Two of these bearings carry each swinging jaw of a pneumatic gripper on a fixed steel pin.

- Pin: hardened dowel, 5.004 to 5.012 mm.
- Housing: a 7 H7 bore through a steel jaw 18.94 mm wide. One bearing enters from each side and must end below the jaw's flank. The wall round the bore is 0.9 mm at its thinnest.
- Play on the pin once fitted: above zero and no more than 0.03 mm, because the linkage multiplies any slack.
- Load: 2.3 kN on each bearing at worst, swinging slowly through 92°.
- Grease at assembly only, so some must be stored between the two.
- -28 to 80 °C.
- 1,200 a year.

Slow swinging under high load with one greasing suits phosphor bronze on a hardened pin. The bush is turned from bar.

It is 8 mm long, so 2.3 kN gives 2,300 / (5 x 7.4) = 62 MPa over the length between the bore's chamfers. Two bushes, each sunk 0.2 mm, leave a gap of about 2.5 mm in the middle of the jaw for grease.

The outside is 7.03 mm for a press fit in the 7 mm bore, with a nose tapering to 6.5 mm to start it straight. Pressing closes the bore by an uncertain amount, which a finished bush would pass on to the pin's play. So the lathe leaves the bore at 4.8 mm, and both bushes are reamed in the jaw in one pass to 5.02 H7. With H7 at 0 to +0.012 mm, the play is 5.020 - 5.012 = 0.008 to 5.032 - 5.004 = 0.028 mm.

CAD program (CadQuery, mm):

```python
"""Pivot bush. With its bore as reamed in the jaw."""

import math
import cadquery as cq

EDGE = 0.3
LEAD_ANGLE = 30  # lead-ins that a seal or a press fit passes
PIN_PLAY = 0.02
PIVOT_D = 5
JAW_BORE = 7
PIVOT_BUSH_L = 8
PIVOT_BUSH_D, PIVOT_BUSH_NOSE = JAW_BORE + 0.03, 6.5  # press fit and its lead-in
PIVOT_RUNNING_D = PIVOT_D + PIN_PLAY  # reamed in the jaw, through both bushes in one pass


def tan(degrees):
    return math.tan(math.radians(degrees))


def lead(d0, d1):
    """Length of the lead-in between two diameters."""
    return abs(d1 - d0) / 2 / tan(LEAD_ANGLE)


bush = (
    cq.Workplane("XZ")
    .polyline([
        (PIVOT_RUNNING_D / 2, 0),
        (PIVOT_BUSH_D / 2, 0),
        (PIVOT_BUSH_D / 2, PIVOT_BUSH_L - lead(PIVOT_BUSH_NOSE, PIVOT_BUSH_D)),
        (PIVOT_BUSH_NOSE / 2, PIVOT_BUSH_L),
        (PIVOT_RUNNING_D / 2, PIVOT_BUSH_L),
    ])
    .close()
    .revolve(360, (0, 0, 0), (0, 1, 0))
    .edges("%CIRCLE")
    .edges(cq.selectors.RadiusNthSelector(0))
    .chamfer(EDGE)
)

result = bush
```
